- Upper deck of a drone's centre frame; closes four arm roots from above. 20 a year, outdoors.
- Datum: plate centre, x forward, y left. Arms at 45° to x.
- Arm clamps, 8 mm wide, at radii 112 and 168: M4 bolts 23 mm to each side of the arm's axis, and a 3 mm dowel on it that stands 2 mm proud.
- Each arm pushes up at its outer clamp with 1,270 N and pulls down at its inner one with 1,140 N.
- Cylinder posts, M4: (±138, ±45). Shell posts, 2.9 mm tapping screws: radius 140 on the arm axes.
- Below: a power board 130 mm across flats, with outlets reaching 65 mm from the centre along the arms. It must come out with the plate in place.
- Autopilot tray across the centre, M3: (±12, ±77).
- Contactor screws below, at (-118, ±24), need a driver from above.
- Camera, 2.9 mm tapping screws: (156, -62 ±13). Lamp, the same: (-28 ±9, -115 ±9).

Nearly everything asked for is a hole in a flat sheet, so the plate is laser-cut from 2 mm 6061-T6 and anodised. That thickness also takes the full 2 mm of each dowel.

The outline is 344 x 320 mm. Its corners are cut 180 mm from the centre along the arms, which leaves 8 mm beyond the outer clamps.

The bolts pass 4.5 mm clearance holes and cannot locate an arm. The eight dowel holes are therefore reamed to 3.05 mm and take the shear.

The hatch is 168 x 136 mm with its corners cut at 68 mm. The board passes with 3 mm to spare at its sides and at the outlets. Four 4.2 mm holes beside the hatch take pressed nuts for the tray, so no one has to hold a nut underneath. Two 10 mm holes let the driver reach the contactor. There are also two 56 x 50 mm windows.

The part in FreeCAD (millimetres):

```python
"""Top plate."""

import math
import FreeCAD as App
import Part
from FreeCAD import Vector

M3_CLEAR = 3.4
M4_CLEAR = 4.5
CLINCH_HOLE = {3: 4.2, 4: 5.4}
ARM_ANGLES = (45, 135, 225, 315)  # front left, rear left, rear right, front right
CLAMP_BOLT = 23
ROOT_CLAMPS = (112, 168)
PIN_SEAT = 3.05
PLATE_T, PLATE_X, PLATE_Y, PLATE_DIAGONAL = 2, 172, 160, 180
HATCH = (84, 68, 68)  # the power board comes out through it
TRAY_SCREWS = [(x, y) for x in (-12, 12) for y in (-77, 77)]
CONTACTOR_X, CONTACTOR_LUG = -118, 24
CAMERA_AT = (156, -62)
CAMERA_SCREW = 13
LAMP_AT = (-28, -115)
LAMP_SCREW = 9
SADDLE_X = 138
SADDLE_BOLT = 45
DECK_POSTS = [(x, y) for x in (SADDLE_X, -SADDLE_X) for y in (-SADDLE_BOLT, SADDLE_BOLT)]


def polar(radius, angle):
    return radius * math.cos(math.radians(angle)), radius * math.sin(math.radians(angle))


def round_corners(solid, corner):
    upright = [e for e in solid.Edges if e.BoundBox.ZLength > PLATE_T / 2]
    return solid.makeFillet(corner, upright)


def eight_sided(half_x, half_y, diagonal, corner):
    reach = diagonal * math.sqrt(2)  # where the diagonal sides meet the axes
    x, y = reach - half_y, reach - half_x
    points = [(half_x, -y), (half_x, y), (x, half_y), (-x, half_y),
              (-half_x, y), (-half_x, -y), (-x, -half_y), (x, -half_y)]
    outline = Part.makePolygon([Vector(px, py, 0) for px, py in points + points[:1]])
    return round_corners(Part.Face(outline).extrude(Vector(0, 0, PLATE_T)), corner)


def rounded_window(x, y, length, width, corner):
    box = Part.makeBox(length, width, PLATE_T, Vector(x - length / 2, y - width / 2, 0))
    return round_corners(box, corner)


def holes(places, radius):
    return [Part.makeCylinder(radius, PLATE_T + 2, Vector(x, y, -1)) for x, y in places]


ROOT_BOLTS = [tuple(App.Rotation(Vector(0, 0, 1), angle).multVec(Vector(r, y, 0)))[:2] for angle in ARM_ANGLES for r in ROOT_CLAMPS for y in (-CLAMP_BOLT, CLAMP_BOLT)]
CONTACTOR_SCREWS = [(CONTACTOR_X, side * CONTACTOR_LUG) for side in (-1, 1)]
ROOT_PINS = [polar(r, angle) for angle in ARM_ANGLES for r in ROOT_CLAMPS]
SHELL_POSTS = [polar(sum(ROOT_CLAMPS) / 2, angle) for angle in ARM_ANGLES]
CAMERA_SCREWS = [(CAMERA_AT[0], CAMERA_AT[1] + side * CAMERA_SCREW) for side in (-1, 1)]
LAMP_SCREWS = [(LAMP_AT[0] + x, LAMP_AT[1] + y) for x in (-LAMP_SCREW, LAMP_SCREW) for y in (-LAMP_SCREW, LAMP_SCREW)]


def top_plate_blank():
    cuts = [eight_sided(*HATCH, 10)]
    cuts += [rounded_window(x, y, 56, 50, 12) for x, y in ((128, 0), (-24, 122))]
    cuts += holes(CONTACTOR_SCREWS, 5)  # for the driver
    cuts += holes(TRAY_SCREWS, CLINCH_HOLE[3] / 2)
    cuts += holes(ROOT_BOLTS + DECK_POSTS, M4_CLEAR / 2)
    cuts += holes(CAMERA_SCREWS + LAMP_SCREWS + SHELL_POSTS, M3_CLEAR / 2)
    return eight_sided(PLATE_X, PLATE_Y, PLATE_DIAGONAL, 10).cut(cuts)


blank = top_plate_blank()

result = blank.cut(holes(ROOT_PINS, PIN_SEAT / 2))
Part.show(result)
```
